A cupboard stands on a moulded base that runs round its foot. This length covers the left side.

- The side is flat and 304 mm long, from the case's rear to its front corner. There the base turns through 75 degrees onto the front, where the next length carries the same profile.
- The side has two 8 mm dowels standing out 14 mm, 92 mm above the case's foot, at 86 and 220 mm from the rear.
- The weight goes from the case through this part into two levelling feet with M8 stems 30 mm long. Their drive-in nuts need 10 mm holes, and a flat spanner must reach them from outside.
- A foot may carry 700 N when the floor is uneven.
- It gets kicked and mopped round, and should look like traditional furniture.
- The yearly number is 300.

The feet set the thickness. Their 10 mm holes go up from below, 15 mm out from the case and 30 mm from each end of the side, which leaves 10 mm of wood on both faces. So the board is 30 mm thick at the foot. The holes are 31 mm deep, enough for the stem wound right in.

It is planed oak, 122 mm high. Steps at 85 and 102 mm bring it in to 22 and then 14 mm, each with a 6 mm routed round that a mop won't catch. The two dowel holes, 15 mm deep, fall where it is 22 mm thick, so 7 mm covers them.

The rear end is square. The front is mitred at 37.5 degrees, half the turn. Glue over the whole back carries the feet: 1,400 N on 37,000 mm² is 0.04 N/mm². Stain and varnish finish it.

CAD program (OpenSCAD, mm):

```openscad
// Plinth left end. One mitred length, lying on its back.

$fn = 96;

half = 678;
foot = 5;
sill = 155;
CANT = 15;
RIDGE = 320;
DEPTH = 400;
MITRE = 45 - CANT / 2;
CORNER_POST = 44;
SILL_RAIL = 70;
BOARD = 18;
DOOR_W = 300;
STILE = 43;
SIGHT = DOOR_W - 2 * STILE;
DOWEL_D = 8;
DOWEL_L = 32;
BOLT_HOLE = 10;
LEVELLER_IN = 30;
LEVELLER_OUT = 15;
LEVELLER_STEM = 30;
FIXING_IN = 40;
CLEAT_H = 24;
eps = 0.01;

// how far each step stands out, its top and its corner radius
section = [[30, 85, 6], [22, 102, 6], [14, 122, 6]];

run = DEPTH - (half - RIDGE) * tan(CANT);
height = section[len(section) - 1][1];
reach = 60;
right = reach * tan(MITRE);

module step(out, top, r) {
    hull() {
        square([top - r, out]);
        square([top, out - r]);
        translate([top - r, out - r]) circle(r);
    }
}

module profile() {
    for (s = section) step(s[0], s[1], s[2]);
}

module moulding() {
    intersection() {
        translate([-reach, 0, 0])
            rotate([90, 0, 90])
                linear_extrude(run + 2 * reach) profile();
        mitred();
    }
}

// the mitre's slope runs on below the back, clear of the moulding
module mitred() {
    translate([0, height + eps, 0])
        rotate([90, 0, 0])
            linear_extrude(height + 2 * eps)
                polygon([
                    [0, -reach],
                    [run - right, -reach],
                    [run + right, reach],
                    [0, reach]
                ]);
}

// holes for the side's two dowels
middle = run - CORNER_POST - SIGHT / 2;
dowel_x = SIGHT / 2 - FIXING_IN;
dowel_y = sill - SILL_RAIL + CLEAT_H / 2 - foot;

module dowels() {
    for (x = [middle - dowel_x, middle + dowel_x])
        translate([x, dowel_y, -eps])
            cylinder(d = DOWEL_D, h = DOWEL_L - BOARD + 1 + eps);
}

// holes for the levelling feet, up from below, where a flat spanner reaches them
module levellers() {
    for (x = [LEVELLER_IN, run - LEVELLER_IN])
        translate([x, -eps, LEVELLER_OUT])
            rotate([-90, 0, 0])
                cylinder(d = BOLT_HOLE, h = LEVELLER_STEM + 1 + eps);
}

difference() {
    moulding();
    dowels();
    levellers();
}
```
